Inner housing of a push-pull fibre plug, 1,000,000 a year. Datum R is the face that the socket's catches hold.

- Socket: shoulders ahead of R, 6.8–7.4 mm across, 0.8–1.2 long; neck behind, 4.9–5.3; front bore 4.8–4.9, its mouth 5.3–5.5 ahead.
- Sprung collar with a 2.499 ferrule: 4.3 diameter, 3.0 long, resting 0.8 behind R, retreating 1.2. Notches at top and bottom, 0.96 and 1.26 wide, floors 3.4 apart, must keep it from rolling.
- Metal ring, entering from behind: 4.5 diameter from 5.0, 4.6 from 9.4 to 11.4. Rigid side lugs, 5.8 across, rear faces at 9.4, push rearward with 80 N together.
- Outer sleeve, sliding 2.0 forward: bore 5.8 × 5.7, top corners cut 1.0; 7.4 wide beyond 4.7. At its rear stop, its side windows are 4.1 high from 0.9 ahead, then 2.4 high to 5.6 behind.

The ring's lugs are wider than the chamber, so the housing must open for them and then hold 40 N a side. I mould it in PBT-GF30.

- Four slits free the sides, which bend at roots about 0.5 mm thick under the 5.2 neck. Windows 4.7 by 2.3 take the lugs. Thick end bars, 7.35 across, sit inside the sleeve, which keeps them shut.
- The shoulders are 7.35 across and 0.9 long; the sleeve's front stops on them. Outer lugs, 7.85 across with their rear faces at 3.6, stop it 2.0 further forward.
- Ribs 0.9 and 1.2 wide guide the collar with 0.06 of play, one way in only.
- The nose is 5.7 by 5.6 with two corners cut, so the sleeve fits one way up. Its 4.85 bore leaves 0.375 of wall at top and bottom, too thin to rely on filling, so the bore is milled after moulding.

The part in FreeCAD (millimetres):

```python
"""Frame."""

from math import radians, tan

import FreeCAD as App
import Part
from FreeCAD import Vector

DRAFT = 0.5
SLOPE = tan(radians(DRAFT))
FERRULE_TRAVEL = 1.2
NOSE, NOSE_BORE, NOSE_FLOOR = -5.4, 4.85, -0.5
NOSE_CORE = 3.9  # the finished nose is thinner than the least moulded wall, so it is cored small and milled out
RIDGE_L, RIDGE_W, NECK_W, NECK_FLAT, NECK_L = 0.9, 7.35, 5.2, 0.8, 2.1
PAD_W, PAD_H = 6.8, 4.05  # ridges and pads ride in the grip's windows and keep the frame from rolling
FRAME_W, FRAME_H, FRAME_END = 5.7, 5.6, 11.4
KEY_CHAMFER, CORNER_R = 1.0, 0.2  # top corners cut off: an upturned grip butts on the other two
STOP_W, STOP_H, STOP_END, STOP_LAND, STOP_R = 7.85, 2.2, 3.6, 0.4, 0.3  # the lugs that keep the grip on
WALL_END, WALL_HOLE, CHAMBER_D = 0.8, 2.8, 4.47  # the flange's forward stop, and the bore behind it
RIB_WIDTHS, RIB_GAP = (0.9, 1.2), 3.6  # top and bottom; unequal, so that the flange goes in one way only
SLIT_X, SLIT_Y, SLIT_W, SIDE_T = 0.1, 1.75, 0.65, 0.85  # four slits free the sides: they spread over the stop ring, and give under the grip
ROOT_T, NECK_R = 0.55, 1.5  # each side bends at its root under the neck, whose corner is blended
CATCH_L, CATCH_H, CATCH_R, RELIEF_R = 4.7, 2.3, 1.0, 0.3  # windows for the stop ring's lugs; they clear the ring as the sides give
BAR_X, BAR_H, BAR_RAMP = 8.6, 5.0, 2.0  # the sides end in thick bars, which the grip keeps shut
ROOM_X = 4.7
COLLAR_L = 3.0
COLLAR_END = WALL_END + COLLAR_L
EDGE = 0.1
RING_FRONT = COLLAR_END + FERRULE_TRAVEL
RING_PLAY = 0.15  # ahead of it, so that the lugs can click in
LUG_END = 9.4

X, Y, Z = Vector(1, 0, 0), Vector(0, 1, 0), Vector(0, 0, 1)


def edges_at(shape, direction, x):
    """The straight edges along a direction that have their middle at x."""
    return [
        e for e in shape.Edges
        if abs(e.tangentAt(e.FirstParameter).dot(direction)) > 0.9999 and abs(e.CenterOfMass.x - x) < 1e-4
    ]


def both_sides(points, height):
    """A plate of the given height, centred on z = 0, and its mirror image across the XZ plane."""
    corners = [Vector(x, y, -height / 2) for x, y in points]
    plate = Part.Face(Part.makePolygon(corners + corners[:1])).extrude(Vector(0, 0, height))
    return plate.fuse(plate.mirror(Vector(0, 0, 0), Y)).removeSplitter()


def flare(x, start=-RIDGE_L):
    """What the draft adds to a side between start and x."""
    return (x - start) * SLOPE


def body_section(x):
    """The body's outline at x, with all four corners cut off."""
    w, h = FRAME_W / 2 + flare(x, 0), FRAME_H / 2 + flare(x, 0)
    c = KEY_CHAMFER
    corners = [
        Vector(x, y, z)
        for y, z in [(w, c - h), (w, h - c), (w - c, h), (c - w, h), (-w, h - c), (-w, c - h), (c - w, -h), (w - c, -h)]
    ]
    return Part.makePolygon(corners + corners[:1])


def frame_cores():
    """The room in the frame as moulded: the nose's cored hole, and the chamber with its ribs and slits."""
    nose = Part.makeCone(
        NOSE_CORE / 2, NOSE_CORE / 2 - flare(NOSE_FLOOR, NOSE), NOSE_FLOOR - NOSE, Vector(NOSE, 0, 0), X
    )
    nose = nose.fuse(Part.makeCylinder(WALL_HOLE / 2, WALL_END - NOSE_FLOOR, Vector(NOSE_FLOOR, 0, 0), X))
    wider, root = flare(FRAME_END, SLIT_X), NECK_W / 2 - ROOT_T
    chamber = Part.makeCone(
        CHAMBER_D / 2, CHAMBER_D / 2 + flare(FRAME_END, WALL_END), FRAME_END - WALL_END, Vector(WALL_END, 0, 0), X
    )
    for width, side in zip(RIB_WIDTHS, (1, -1)):
        height = (FRAME_H - RIB_GAP) / 2
        middle = side * (FRAME_H + RIB_GAP) / 4
        rib = Part.makeBox(
            RING_FRONT - RING_PLAY - WALL_END, width, height, Vector(WALL_END, -width / 2, middle - height / 2)
        )
        chamber = chamber.cut(rib)
    slits = both_sides(
        [(SLIT_X, SLIT_Y), (FRAME_END, SLIT_Y - wider), (FRAME_END, SLIT_Y + SLIT_W + wider),
         (NECK_L, SLIT_Y + SLIT_W), (SLIT_X, root)],
        FRAME_H + 4 * EDGE,
    )
    slits = slits.makeFillet(0.45 * (root - SLIT_Y), edges_at(slits, Z, SLIT_X))
    return nose, chamber.fuse(slits).removeSplitter()


def frame_moulding():
    pad, neck, ridge, side = PAD_W / 2, NECK_W / 2, RIDGE_W / 2, SLIT_Y + SLIT_W + SIDE_T
    # the keyed nose
    frame = Part.makeBox(-NOSE, FRAME_W, FRAME_H, Vector(NOSE, -FRAME_W / 2, -FRAME_H / 2))
    frame = frame.makeChamfer(KEY_CHAMFER, [e for e in edges_at(frame, X, NOSE / 2) if e.CenterOfMass.z > 0])
    frame = frame.makeFillet(CORNER_R, [e for e in edges_at(frame, X, NOSE / 2) if e.CenterOfMass.z < 0])
    # the body, with all four corners cut off, swells with the draft of the grip's bore
    body = Part.makeLoft([body_section(x) for x in (0, FRAME_END)], True, True)
    frame = frame.fuse(body).removeSplitter()
    # ridges and pads
    frame = frame.fuse(both_sides(
        [(-RIDGE_L, 0), (-RIDGE_L, ridge), (0, ridge), (0, pad), (STOP_END, pad), (ROOM_X, side), (BAR_X, side), (BAR_X, 0)],
        PAD_H,
    )).removeSplitter()
    # end bars
    frame = frame.fuse(both_sides(
        [(BAR_X - BAR_RAMP, 0), (BAR_X - BAR_RAMP, SLIT_Y + SLIT_W / 2), (BAR_X, ridge), (FRAME_END, ridge), (FRAME_END, 0)],
        BAR_H,
    )).removeSplitter()
    # necks behind the ridges, where the adapter's catches drop in
    necks = both_sides([(0, neck), (NECK_FLAT, neck), (NECK_L, pad), (0, pad)], 2 * FRAME_H)
    necks = necks.makeFillet(NECK_R, edges_at(necks, Z, NECK_FLAT))
    frame = frame.cut(necks).removeSplitter()
    # lugs with a lead-in for the grip
    lugs = both_sides(
        [(NECK_L, pad), (STOP_END, pad), (STOP_END, STOP_W / 2), (STOP_END - STOP_LAND, STOP_W / 2)], STOP_H
    )
    lugs = lugs.makeFillet(STOP_R, edges_at(lugs, Y, STOP_END))
    frame = frame.fuse(lugs).removeSplitter()
    # windows for the stop ring's lugs, which they also keep from turning
    x, z = LUG_END - RELIEF_R, (CATCH_H - RELIEF_R) / 2
    a, b = Vector(x - RELIEF_R, -ridge, -z), Vector(x - RELIEF_R, -ridge, z)
    c, d = Vector(x + RELIEF_R, -ridge, z), Vector(x + RELIEF_R, -ridge, -z)
    slot = Part.Wire([
        Part.LineSegment(a, b).toShape(),
        Part.Arc(b, Vector(x, -ridge, z + RELIEF_R), c).toShape(),
        Part.LineSegment(c, d).toShape(),
        Part.Arc(d, Vector(x, -ridge, -z - RELIEF_R), a).toShape(),
    ])
    relief = Part.Face(slot).extrude(Vector(0, 2 * ridge, 0))
    window = Part.makeBox(CATCH_L, 2 * ridge, CATCH_H, Vector(LUG_END - CATCH_L, -ridge, -CATCH_H / 2))
    window = window.makeFillet(CATCH_R, edges_at(window, Y, LUG_END - CATCH_L))
    window = window.fuse(relief).removeSplitter()
    frame = frame.cut(window).removeSplitter()
    for core in frame_cores():
        frame = frame.cut(core).removeSplitter()
    return frame


# the nose bore, which takes the adapter's sleeve holder
bore = Part.makeCylinder(NOSE_BORE / 2, NOSE_FLOOR - NOSE, Vector(NOSE, 0, 0), X)

result = frame_moulding().cut(bore).removeSplitter()
Part.show(result)
```
